This is the right side wall of a 700 wide metering cabinet, about 270 kg. Sizes run u inward from its outside, y back from the doors, z up. The floor, a transformer deck and a meter box join its inside. The next cabinet lies against it with M8 threads at y/z 345/1465, 835/1465 and 130/400. Three 630 A phases in 96 mm round jackets pass at y 425, 590 and 755, z 1421. An earth bar, 5 thick and 30 high, passes at y 487.5, z 165, and wires in a grommet for a 30 hole at y 150, z 1345. M12 floor anchors stand at u 28, y 150 and 840; M8 roof bolts at u 16, y 120 and 875, z 1778. The rear cover's hooks, 2 thick and 26 high, lift 15 and drop in at y 898, u 16, z 100, 520, 940 and 1360. Door latches pull from behind y 20 and reach to u 14. M6 seal screws enter that face at u 17, z 277, 297, 987, 1007, 1362 and 1382. Indoors, 300 a year.

Roof, rear cover, door latches, seals and floor anchors all hold on this wall's edges, so the edges do most of the work. It is one 2 mm galvanised sheet, 878 deep and 1778 high, punched and folded inward on four sides. The flat inside is left for spot welds to floor, deck and meter box.

- **Front:** a 28 wide post, so the latches grip 14 behind it.
- **Foot:** 48 wide, which puts 20 of sheet beyond the anchors' centres. The holes are 14.
- **Top:** 28 wide. 2 mm is too thin for a useful M8 thread, so collars are drawn down and tapped, 4 long. The seal screws get M6 collars, 3.5 long.
- **Rear:** slots 4 × 30. A hook 26 high enters raised, then drops behind the sheet.

The busbars share one window, 450 × 290. With a hole for each, steel would close round a single phase and heat up at 630 A. Holes of 9 meet the next cabinet's threads.

The part in CadQuery (millimetres):

```python
"""Metering right wall. It is built with x = u and then mirrored, so in the result u is -x; y and z are the brief's."""

import cadquery as cq

METER_WIDTH = 700
HEIGHT = 1780
DEPTH = 900
SHEET = 2
PAN = 20
FACE = PAN
LOW_FACE = 70
POST = 28
BACK = DEPTH - SHEET
TOP = HEIGHT - SHEET
POST_X = 16  # line of the screws in the walls' flanges
WIRE_HOLE = 30
FOOT = 48
ANCHORS = [(28, 150), (28, 840)]
ANCHOR_HOLE = 14
ROOF_BOLTS = [(POST_X, 120), (POST_X, 875)]  # the rear ones also hold the rear cover down on its hooks
REAR_HOOKS_Z = (100, 520, 940, 1360)
BUS_WINDOW = (365, 815, 1320, 1610)  # y, y, z, z
COUPLINGS = [(345, 1465), (835, 1465), (130, 400)]
PANEL_WIRING = (150, 1345)  # y, z of the hole for the wires from panel to panel
M6_COLLAR = 1.5
M8_COLLAR = 2
COVER_LIFT = 15
HOOK_HIGH = 13
HOOK_SLOT = HOOK_HIGH + COVER_LIFT + 2  # the hooks pass from 13 to 17 of lift
PIVOT_X = 8
BASE_SCREW = 4
UPPER_HINGES_Z, LOWER_HINGES_Z = (1348, 1526, 1704), (121, 479, 807, 1164)
SEAL_X, UPPER_SEALS_Z, LOWER_SEALS_Z = 683, (1362, 1382), (277, 297, 987, 1007)
SEAL_COLLARS = [(SEAL_X - METER_WIDTH, z) for z in UPPER_SEALS_Z + LOWER_SEALS_Z]  # in the right wall's post
CABLE_WALL_Y = 495
EARTH_WIDE = 30
EARTH_THICK = 5
EARTH_BAR_Z = 165
EARTH_BAR_Y = CABLE_WALL_Y - EARTH_THICK


def strip(plane, wide, v, way):
    """The section of a folded flange with its outside at v and its short leg towards way; the inside radius is one thickness."""
    bend = 2 * SHEET
    return (
        plane.moveTo(0, v + way * 10)
        .lineTo(0, v + way * bend)
        .tangentArcPoint((bend, v), relative=False)
        .lineTo(wide, v)
        .lineTo(wide, v + way * SHEET)
        .lineTo(bend, v + way * SHEET)
        .tangentArcPoint((SHEET, v + way * bend), relative=False)
        .lineTo(SHEET, v + way * 10)
        .close()
    )


def wall_features(wall):
    """Rear, top and foot flanges and the holes that every side wall has."""
    edge = 2 * SHEET
    rear = strip(cq.Workplane("XY", origin=(0, 0, edge)), POST, BACK, -1).extrude(TOP - 2 * edge)
    top = strip(cq.Workplane("XZ", origin=(0, FACE + edge, 0)), POST, TOP, -1).extrude(-(BACK - FACE - 2 * edge))
    foot = strip(cq.Workplane("XZ", origin=(0, 100, 0)), FOOT, 0, 1).extrude(-(BACK - edge - 100))
    wall = wall.union(rear).union(top).union(foot)
    wall = wall.cut(cq.Workplane("XY").pushPoints(ANCHORS).circle(ANCHOR_HOLE / 2).extrude(SHEET))

    # drawn collars, tapped M8 for the roof's bolts
    roof = cq.Workplane("XY", origin=(0, 0, TOP - SHEET - M8_COLLAR)).pushPoints(ROOF_BOLTS)
    wall = wall.union(roof.circle((8 + SHEET) / 2).extrude(SHEET + M8_COLLAR, combine=False))
    wall = wall.cut(roof.circle(8 / 2).extrude(SHEET + M8_COLLAR, combine=False))

    hook_slots = (
        cq.Workplane("XZ", origin=(0, BACK - SHEET, 0))
        .pushPoints([(POST_X, z + HOOK_SLOT / 2) for z in REAR_HOOKS_Z])
        .rect(4, HOOK_SLOT)
        .extrude(-SHEET)
    )
    wall = wall.cut(hook_slots)
    wall = wall.cut(
        cq.Workplane("XZ", origin=(0, FACE, 0)).moveTo(POST_X, 12).circle(7 / 2).extrude(-(LOW_FACE + SHEET - FACE))
    )

    # for the busbars, and for the bar by which a single panel is slung
    y0, y1, z0, z1 = BUS_WINDOW
    bus_window = (
        cq.Workplane("YZ")
        .moveTo((y0 + y1) / 2, (z0 + z1) / 2)
        .rect(y1 - y0, z1 - z0)
        .extrude(SHEET)
        .edges("|X")
        .fillet(20)
    )
    wall = wall.cut(bus_window)
    wall = wall.cut(
        cq.Workplane("YZ")
        .moveTo(EARTH_BAR_Y - EARTH_THICK / 2, EARTH_BAR_Z)
        .rect(EARTH_THICK + 4, EARTH_WIDE + 4)
        .extrude(SHEET)
    )
    wall = wall.cut(cq.Workplane("YZ").pushPoints(COUPLINGS).circle(9 / 2).extrude(SHEET))
    return wall.cut(cq.Workplane("YZ").moveTo(*PANEL_WIRING).circle(WIRE_HOLE / 2).extrude(SHEET))


def metering_wall():
    edge = 2 * SHEET
    wall = (
        cq.Workplane("YZ")
        .polyline([
            (FACE + edge, 0), (96, 0), (96, 7), (100, 7), (100, edge),
            (BACK - edge, edge), (BACK - edge, TOP - edge), (FACE + edge, TOP - edge),
        ])
        .close()
        .extrude(SHEET)
    )
    wall = wall.union(strip(cq.Workplane("XY"), POST, FACE, 1).extrude(TOP - edge))
    wall = wall_features(wall)
    hinge_holes = (
        cq.Workplane("XZ", origin=(0, FACE, 0))
        .pushPoints([(PIVOT_X + BASE_SCREW, z) for z in UPPER_HINGES_Z + LOWER_HINGES_Z])
        .circle(5.5 / 2)
        .extrude(-SHEET)
    )
    return wall.cut(hinge_holes)


wall = metering_wall().mirror("YZ")

# drawn collars, tapped M6
seals = cq.Workplane("XZ", origin=(0, FACE, 0)).pushPoints(SEAL_COLLARS)
wall = wall.union(seals.circle((6 + SHEET) / 2).extrude(-(SHEET + M6_COLLAR), combine=False))
wall = wall.cut(seals.circle(6 / 2).extrude(-(SHEET + M6_COLLAR), combine=False))

result = wall
```
